Each circuit board in a weather satellite needs a case that holds, screens and cools it. Six go into each satellite, twelve a year.

Datum: centre of the case's underside.

- Board: 116 x 92 x 1.6 mm, with M3 screws at x +/-48, y +/-34. Parts stand up to 17.7 mm above it and leads 3 mm below; it gives off up to 1.4 W.
- Three cases stand on each other under a 1.5 mm lid. M4 x 90 screws at x +/-69, y +/-47 pass through all of them and 6 mm into the deck.
- A 15-pin D-subminiature socket (MIL-DTL-24308, shell A) faces +y, 8 mm below the top edge. Its body behind the flange is 27.5 x 10.7 mm.
- No air to carry heat away. Launch at 10 g.

In vacuum most of the board's heat must leave through metal, as the bare aluminium round it absorbs little radiation, so I mill each tray from one block of 6061, with no joints between board and deck except the stack's own faces.

The screws fix the height: (90 - 6 - 1.5) / 3 = 27.5 mm. Four posts, 7 mm across, hold the board 7 mm up, over a 2 mm floor. That leaves 5 mm for the leads and 18.9 mm for the parts above. The tray over it, or the lid, closes the top.

The case is 150 x 110 mm. Its ends are 12 mm thick, so that the M4 holes run down through solid metal with nearly 4 mm on both sides; the long walls need only 3 mm. The socket sits in a notch 28.8 mm wide that is open at the top, which a cutter reaches from above. Inside corners have 4.5 mm radii for the same reason. M3 threads beside the notch take the socket's posts.

The metal alone doesn't screen the board, so I finish the screen with copper tape. The socket's flange is 12.5 mm high and ends 8 - 6.25 = 1.75 mm below the top edge, so the notch leaves a slot of 28.8 x 1.75 mm above it. Against the satellite's own S-band transmitter (2.2 GHz, a wavelength of 136 mm) such a slot screens by only 20 log(136 / (2 x 28.8)) = 7 dB. The seam on top of each tray can leak more: its screws stand 2 x 69 = 138 mm apart, over half a wavelength, and little presses the long walls' faces together between them. Once the stack is screwed down, tape with conductive adhesive therefore goes round each seam, and at the notch it covers 24 mm of the slot's length, from the flange to the tray or lid above. The 4.8 mm left open screens by 20 log(136 / (2 x 4.8)) = 23 dB, and lets the air out during launch. The case stays bare outside, so that the tape makes contact, and a stack that has been opened needs new tape.

The part in CadQuery (millimetres):

```python
"""Electronics tray."""

import cadquery as cq

CLEAR = {3: 3.4, 4: 4.5, 5: 5.5, 6: 6.6}  # clearance holes
TRAY, TRAY_WALL, TRAY_END, BOARD_HOLES, BOARD_Z = (150, 110, 27.5), 3, 12, (48, 34), 7
PLUG_NOTCH = 28.8

PLUG_BOLTS = [(side * 16.65, 0) for side in (-1, 1)]  # D-subminiature shell A, 15 pins

length, width, height = TRAY
up = (True, True, False)

pocket = (
    cq.Workplane("XY", origin=(0, 0, 2))
    .box(length - 2 * TRAY_END, width - 2 * TRAY_WALL, height, centered=up)
    .edges("|Z")
    .fillet(4.5)
)
posts = cq.Workplane("XY").rarray(2 * BOARD_HOLES[0], 2 * BOARD_HOLES[1], 2, 2)
tray_bolts = (
    cq.Workplane("XY")
    .rarray(length - TRAY_END, width - 16, 2, 2)
    .circle(CLEAR[4] / 2)
    .extrude(height)
)
notch = cq.Workplane("XY", origin=(0, width / 2, height - 14)).box(PLUG_NOTCH, 10, 14, centered=up)
plug_bolts = (
    cq.Workplane("XZ", origin=(0, width / 2, height - 8))
    .pushPoints(PLUG_BOLTS)
    .circle(3 / 2)
    .extrude(TRAY_WALL)
)

result = (
    cq.Workplane("XY")
    .box(length, width, height, centered=up)
    .edges("|Z")
    .fillet(4)
    .cut(pocket)
    .union(posts.circle(7 / 2).extrude(BOARD_Z))
    .cut(posts.circle(3 / 2).extrude(BOARD_Z))
    .cut(tray_bolts)
    .cut(notch)  # copper tape covers the slot over the socket's flange, but for a vent
    .cut(plug_bolts)
)
```
